This piece carries a small robot's drive wheel, so that the gearbox behind it gives torque only. Measured outward (z) along the wheel's axis from the motor bracket's face, in mm:

- Two bearings 12 × 24 × 6, at z 9 to 15 and z 26 to 32. A spacer parts their inner rings.
- A ring, 24.95 outside and 3 high, sits on the gearbox's boss at z 0 and centres the piece.
- The bracket's face is 62 wide and flat from 19 below to 30 above the axis; a bend rounds it off down to its foot, 25 below. It has M3 threads 20 to each side of the axis.
- From z 20 the piece passes a 33 mm hole in the wheel well. The turning hub has a 30 mm flange from z 33.
- Worst load: 70 N on the tyre at z 40.
- 4,000 a year, dry rooms.

With the tyre 11 mm outside the outer bearing's middle and the bearings 17 apart, 70 N becomes 70 × 28 / 17 = 115 N on the outer one. That is light, so accuracy matters more than strength, and the piece is turned from 6061-T6.

The body is 30 across: 3 mm of wall round the bearings and 1.5 clear in the wheel well. It ends at z 32, 1 mm short of the hub's flange. The flange is 49 across, which takes both screw heads and stays above the underside of the bracket's foot, and 5 thick.

A shoulder with a 21 mm bore, 11 long, parts the outer rings, so each bearing is pressed in from its own end against a stop. The seats are 23.992 for a light press. Outside and outer seat are cut in one chucking; the inner seat is then bored with the part held on that outside. A 25 mm mouth takes the centring ring, and the bore behind it is relieved so the inner bearing slides to its seat.

The model, in build123d:

```python
"""Bearing housing."""

from build123d import *

CLEAR = {2: 2.4, 2.2: 2.5, 3: 3.4, 3.5: 4, 4: 4.5, 5: 5.5, 6: 6.6, 8: 8.4}
MOTOR_Y = 78  # face of the gearbox
MOTOR_BOSS = 12
MOTOR_BOSS_H = 6
WHEEL_BEARING, BEARING_GRIP = (12, 24, 6), 0.008  # two 6901 on a k6 journal in M7 seats; a shoulder parts the outer rings, a spacer the inner ones
BEARING_Y = (90, 107)
HOUSING_D, HOUSING_FLANGE_D, HOUSING_FLANGE_T, HOUSING_ROOM, HOUSING_MOUTH, HOUSING_SCREW_X = 30, 49, 5, 21, 25, 20
STEEL = 3  # thickness of the motor bracket
BRACKET_Y = MOTOR_Y + STEEL
HOUSING_END = BEARING_Y[1] + WHEEL_BEARING[2] - BRACKET_Y
CENTRING_RING = (MOTOR_BOSS + 0.04, HOUSING_MOUTH - 0.05, MOTOR_BOSS_H - STEEL)


def outline(points, radius=0):
    """A polygon, with its corners rounded if a radius is given. A point's third number is a radius for that corner alone."""
    turn = sum(a[0] * b[1] - b[0] * a[1] for a, b in zip(points, [*points[1:], points[0]]))
    with BuildSketch() as sketch:
        Polygon(*[point[:2] for point in (points if turn > 0 else points[::-1])], align=None)
        if radius:
            fillet(sketch.vertices(), radius)
        for x, y, own in (point for point in points if len(point) == 3):
            fillet(sketch.vertices().sort_by_distance((x, y, 0))[0], own)
    return sketch.sketch


def turned(profile):
    """A profile (r, z) revolved about z."""
    with BuildPart() as body:
        revolve(Plane.XZ * outline(profile), Axis.Z)
    return body.part


def housing_profile():
    r, flange = HOUSING_D / 2, HOUSING_FLANGE_D / 2
    return [(flange, 0), (flange, HOUSING_FLANGE_T - 0.5), (flange - 0.5, HOUSING_FLANGE_T), (r, HOUSING_FLANGE_T),
            (r, HOUSING_END - 0.5), (r - 0.5, HOUSING_END)]


def housing_seats():
    """The outer and the inner bearing's seat, each from its mouth to the shoulder between them."""
    seat, room, mouth = (WHEEL_BEARING[1] - BEARING_GRIP) / 2, HOUSING_ROOM / 2, HOUSING_MOUTH / 2
    inner, outer = BEARING_Y[0] + WHEEL_BEARING[2] - BRACKET_Y, BEARING_Y[1] - BRACKET_Y
    ring, lead = CENTRING_RING[2] + 0.1, BEARING_Y[0] - BRACKET_Y - 0.5
    return ([(seat + 0.4, HOUSING_END), (seat, HOUSING_END - 0.4), (seat, outer), (room, outer)],
            [(mouth + 0.4, 0), (mouth, 0.4), (mouth, ring), (seat + 0.1, ring), (seat + 0.1, lead - 0.5), (seat, lead), (seat, inner), (room, inner)])


outer, inner = housing_seats()
with BuildPart() as housing:
    add(turned(housing_profile() + outer + inner[::-1]))
    with GridLocations(2 * HOUSING_SCREW_X, 1, 2, 1):
        Hole(CLEAR[3] / 2)

result = housing.part
```
